- Job: a cross member inside a welded steel cabinet. Two of them, 700 mm apart in height, carry the electrical panel.
- The cabinet's side walls have inner faces 730.9 mm apart. The bar joins both.
- Datum: the middle of the bar's front face. The panel is fastened there with M5 screws at 290 mm left and right, on the bar's centreline.
- Load: the equipped panel weighs about 30 kg, shared by four screws. A fitter pushing in plugs adds up to 100 N at a screw, straight against the bar.
- The panel comes off for service, so its screws must go in from the front.
- Dry cabinet, painted inside.
- 120 a year.

The bar has to span the cabinet and offer two threads that can be reached from the front. I cut it from 6.35 mm S235 plate, 730.9 by 40 mm, so that it welds straight to the steel walls and is painted with them.

Laser cutting gives the outline, and the two M5 holes are then drilled and tapped right through. The plate gives 6.35 mm of thread, more than one screw diameter, so no nuts are needed behind the panel.

Each screw sits 75 mm from a wall. A push of 100 N there gives at most 100 × 75 = 7,500 N·mm. Through the hole the section has 35 × 6.35² / 6 = 235 mm³, so the stress is under 32 MPa. The panel's weight acts along the 40 mm height, where the bar is much stiffer. An angle section would add stiffness that this load doesn't need.

The model, in CadQuery:

```python
"""Panel bar. The origin is the middle of its back face; the front face, which takes the panel, is at Z = 6.35."""

import cadquery as cq

T6 = 6.35
T10 = 9.53


def grid(xs, ys):
    return [(x, y) for x in xs for y in ys]


def pair(spacing, middle=0):
    return (middle - spacing / 2, middle + spacing / 2)


CAB_W = 750
CAB_INNER = CAB_W - 2 * T10
PANEL_SCREWS = grid(pair(580), pair(700))


bar = (
    cq.Workplane("XY")
    .box(CAB_INNER, 40, T6, centered=(True, True, False))
    .faces(">Z")
    .workplane()
    .pushPoints([(x, 0) for x, y in PANEL_SCREWS if y > 0])
    .hole(5)  # a thread is drawn at its major diameter
)

result = bar
```
